Two uprights carry a robot's tilting screen; this is the left one, 20 a year. Sizes are in mm: x from the middle plane, y backward from the wheel axle, z from the floor.
- Stands on a flat plate, z 77, held by M4 screws at x 28, y 121 and 161.
- Holds a hinge hub with a 13 mm spigot at y 64, z 334.5; the hub's shoulder is at x 10.
- A friction disc, 33 across, lies flat against the outer face at x 13.
- An M3 stop screw needs a thread at y 73.2, z 325.3.
- Spacers join the two uprights with M3 screws at (141, 157) and (118, 252.5) in y, z.
- Leads run inside x 10.
- One-piece covers swing on about the line y −190, z 128, and leave a channel 24.5 wide at 327 radius.
- 100 N pushes down on the screen at y −57, shared by both uprights.

The covers dictate an arc: a blade that follows their 327 mm swing can stay in one piece and still let them pass. I make it 23 mm wide, which leaves 0.75 mm on each side of the channel.

Half the load at the foot of the arc gives 50 N × 194 mm = 9.7 N m. With 3 mm sheet, and the lower spacer hole taken off, the section has about 220 mm³, so the stress is 44 MPa. 5052-H32 yields near 190 MPa, and it bends without cracking at the 4 mm inside radius used here.

The profile is cut by laser. The lower end widens to 52 mm and is bent outward into a foot that reaches x 35, so both screws can be driven from above and the inside stays free for leads.

The hub's hole is reamed to 13 mm, because the hinge's alignment depends on it. The stop screw gets a 4.2 mm hole for a clinch nut, since 3 mm of soft aluminium would hold a thread poorly.

The part in CadQuery (millimetres):

```python
"""Spine blade left."""

import math
import cadquery as cq

M3_CLEAR, M4_CLEAR, LEAD_IN = 3.4, 4.5, 0.3
TILT_Y = 64
TILT_Z = 334.5
COVER_Z = 66
SPACER_L = 8
PLATE_T = 3
PLATE_Z = COVER_Z + SPACER_L
PLATE_TOP = PLATE_Z + PLATE_T
CLINCH_HOLE = {3: 4.2, 4: 5.4}  # for self-clinching nuts of M3 and M4
SPINE_CENTRE, SPINE_W, BLADE_T, BLADE_GAP, BLADE_BEND_R = (-190, 128), 23, 3, 20, 4
SPINE_R = math.dist(SPINE_CENTRE, (TILT_Y, TILT_Z))
SPINE_END = math.degrees(math.atan2(TILT_Z - SPINE_CENTRE[1], TILT_Y - SPINE_CENTRE[0]))
FOOT_Y, FOOT_END_X, FOOT_HOLE_X, FOOT_HOLES_Y = (115, 167), 35, 28, (121, 161)
HUB_SPIGOT = 13
STOP_R = 13
STOP_ANGLE = -45
STOP_AT = (TILT_Y + STOP_R * math.cos(math.radians(STOP_ANGLE)), TILT_Z + STOP_R * math.sin(math.radians(STOP_ANGLE)))


def on_spine(offset, angle):
    r, a = SPINE_R + offset, math.radians(angle)
    return SPINE_CENTRE[0] + r * math.cos(a), SPINE_CENTRE[1] + r * math.sin(a)


SPINE_TIES = [on_spine(5, a) for a in (5, 22)]


def blade_side():
    """A blade of the spine above its bend, as the laser leaves it."""
    root = PLATE_TOP + BLADE_T + BLADE_BEND_R
    end, half = SPINE_END, SPINE_W / 2
    head = (TILT_Y - half * math.sin(math.radians(end)), TILT_Z + half * math.cos(math.radians(end)))
    return (
        cq.Workplane("YZ", origin=(BLADE_GAP / 2, 0, 0))
        .moveTo(FOOT_Y[0], root)
        .lineTo(FOOT_Y[1], root)
        .lineTo(FOOT_Y[1], root + 6)
        .lineTo(*on_spine(half, 0))
        .threePointArc(on_spine(half, end / 2), on_spine(half, end))
        .threePointArc(head, on_spine(-half, end))
        .threePointArc(on_spine(-half, end / 2), on_spine(-half, 0))
        .lineTo(FOOT_Y[0], root + 6)
        .close()
        .pushPoints(SPINE_TIES)
        .circle(M3_CLEAR / 2)
        .pushPoints([(TILT_Y, TILT_Z)])
        .circle(HUB_SPIGOT / 2)
        .pushPoints([STOP_AT])
        .circle(CLINCH_HOLE[3] / 2)
        .extrude(BLADE_T)
    )


def angle_section(corner, t, r, ends):
    """The section of a bent sheet: its outer corner, and where its two legs end."""
    (x, z), (u, v) = corner, ends
    return (
        cq.Workplane("XZ", origin=(0, FOOT_Y[1], 0))
        .moveTo(x + t + r, z)
        .lineTo(u, z)
        .lineTo(u, z + t)
        .lineTo(x + t + r, z + t)
        .tangentArcPoint((x + t, z + t + r), relative=False)
        .lineTo(x + t, v)
        .lineTo(x, v)
        .lineTo(x, z + t + r)
        .tangentArcPoint((x + t + r, z), relative=False)
        .close()
    )


foot = angle_section(
    (BLADE_GAP / 2, PLATE_TOP), BLADE_T, BLADE_BEND_R, (FOOT_END_X, PLATE_TOP + BLADE_T + BLADE_BEND_R + 1)
).extrude(FOOT_Y[1] - FOOT_Y[0])

foot_holes = (
    cq.Workplane("XY", origin=(0, 0, PLATE_TOP))
    .pushPoints([(FOOT_HOLE_X, y) for y in FOOT_HOLES_Y])
    .circle(M4_CLEAR / 2)
    .extrude(BLADE_T)
)

blade = blade_side().union(foot).cut(foot_holes)
blade = blade.edges(cq.selectors.NearestToPointSelector((BLADE_GAP / 2, TILT_Y, TILT_Z))).chamfer(LEAD_IN)

result = blade
```
